The lens of a toy quadcopter's ball camera needs a front bezel that closes the housing round it and protects the glass. Along the optical axis, measured forward from the ball's centre, the lens barrel is 9.5 mm across and ends at 25.2 mm; its glass stands out to 25.5 mm. The housing is a split ball of 23.9 mm inner radius with a round opening of 15.6 mm radius at the front. A rib inside stands 14.7 mm forward. The two halves close round the bezel, and it should need no fasteners. It meets grass and fingers, and 50,000 are wanted a year.

Since the ball closes round it, a flange is enough to hold the bezel. It is 1.2 mm thick with a 17.7 mm radius, and sits between the ball's hollow and the rib, with slight play so that the halves still close.

The barrel of the ring, 15.5 mm in radius at the flange, tapers to 15.3 mm so that it leaves the mould, and fills the opening with 0.16 to 0.2 mm round it. The front face lies at 26 mm, 0.5 mm ahead of the glass, so a flat surface touches plastic first. The bore is 9.7 mm, just clear of the lens, and flares toward the front to keep the edge out of the picture.

ABS in black matches the housing and reflects little light into the lens. Walls are mostly 1 to 1.7 mm, with 0.8 mm at the foot of the notches and 2 mm at the rim between them, and the ring is hollow behind the face to avoid sink marks. Twelve shallow notches round the rim are decoration. The mould parts at the flange, where the gate mark ends up inside the ball.

The part in CadQuery (millimetres):

```python
"""Lens ring."""

import cadquery as cq

RING_R, RING_FACE, RING_FLANGE, LENS_D = 15.5, -26, -16, 9.5
RING_RIM = 17.7  # the flange seats in the ball's hollow, with a rib behind it


def make_lens_ring():
    """Its face looks to +z; z is measured from the ball's centre."""
    face, flange, bore = -RING_FACE, -RING_FLANGE, LENS_D / 2 + 0.1
    profile = [
        (RING_RIM, flange - 1.2), (RING_RIM, flange), (RING_R, flange),
        (RING_R - 0.2, face - 2.6), (RING_R - 1, face - 2.2), (RING_R - 1.3, face - 1),
        (RING_R - 3, face), (bore + 1.6, face), (bore, face - 0.8), (bore, face - 1.8),
        (RING_R - 3.4, face - 1.5), (RING_R - 2.4, face - 3.2), (RING_R - 1.6, face - 3.8),
        (RING_R - 1.4, flange - 1.2),
    ]
    ring = cq.Workplane("XZ").polyline(profile).close().revolve(360, (0, 0, 0), (0, 1, 0))
    notches = (
        cq.Workplane("XY", origin=(0, 0, face - 0.8))
        .polarArray(RING_R - 2, 0, 360, 12)
        .rect(2, 2.4)
        .extrude(1)
    )
    return ring.cut(notches)


result = make_lens_ring()
```
